Eight mains outlets in a row share one neutral and one earth conductor, each sized for 15 A at 120 V inside a closed indoor case. Every outlet has a fork for each conductor, which is crimped round it and takes up to 2.5 mm. The forks lie on a straight line, at 0, 35, 70 and so on to 245 mm from the first. The feed wire comes from behind, square to the row, and ends in a crimp splice 6 mm thick that takes 3.3 to 5.3 mm² and grips 8 mm. The neutral is fed at one end of the row and the earth at the other, with 10 mm free beyond the last fork. With two in each unit, 8,000 are needed a year.

Round copper wire suits both the forks and the splice. At 2.5 mm its section is 4.9 mm², so 15 A means 3.1 A/mm² and about 0.2 W over the whole length. A 2 mm wire has 3.1 mm², too little for the splice.

The straight part is 249 mm long: 245 mm between the outer forks and 2 mm beyond each. Then the wire turns square towards the feed at a 3 mm radius and ends in a 10 mm straight tail, of which the splice grips 8 mm. The tail stands 5 mm past the last fork. With the splice's own radius that makes 8 mm, inside the 10 mm allowed.

One bend in one plane means that the same piece, turned over, is fed from the other end. Neutral and earth therefore share one part. A wire former feeds, bends and cuts it from stock, and tin plating keeps it easy to solder after crimping.

The part in CadQuery (millimetres):

```python
"""Bus. Its free end lies at x = 0, the first fork at x = 2 and the last at x = 247; the tail points to -y."""

import cadquery as cq

OUTLETS = 8
OUTLET_PITCH = 35
BUS_D, BUS_R, BUS_TAIL, BUS_OVER = 2.5, 3, 10, 2
BUS_L = (OUTLETS - 1) * OUTLET_PITCH + 2 * BUS_OVER

path = (
    cq.Workplane("XY")
    .moveTo(0, 0)
    .lineTo(BUS_L, 0)
    .tangentArcPoint((BUS_R, -BUS_R))
    .lineTo(BUS_L + BUS_R, -BUS_R - BUS_TAIL)
)

bus = cq.Workplane("YZ").circle(BUS_D / 2).sweep(path)

result = bus
```
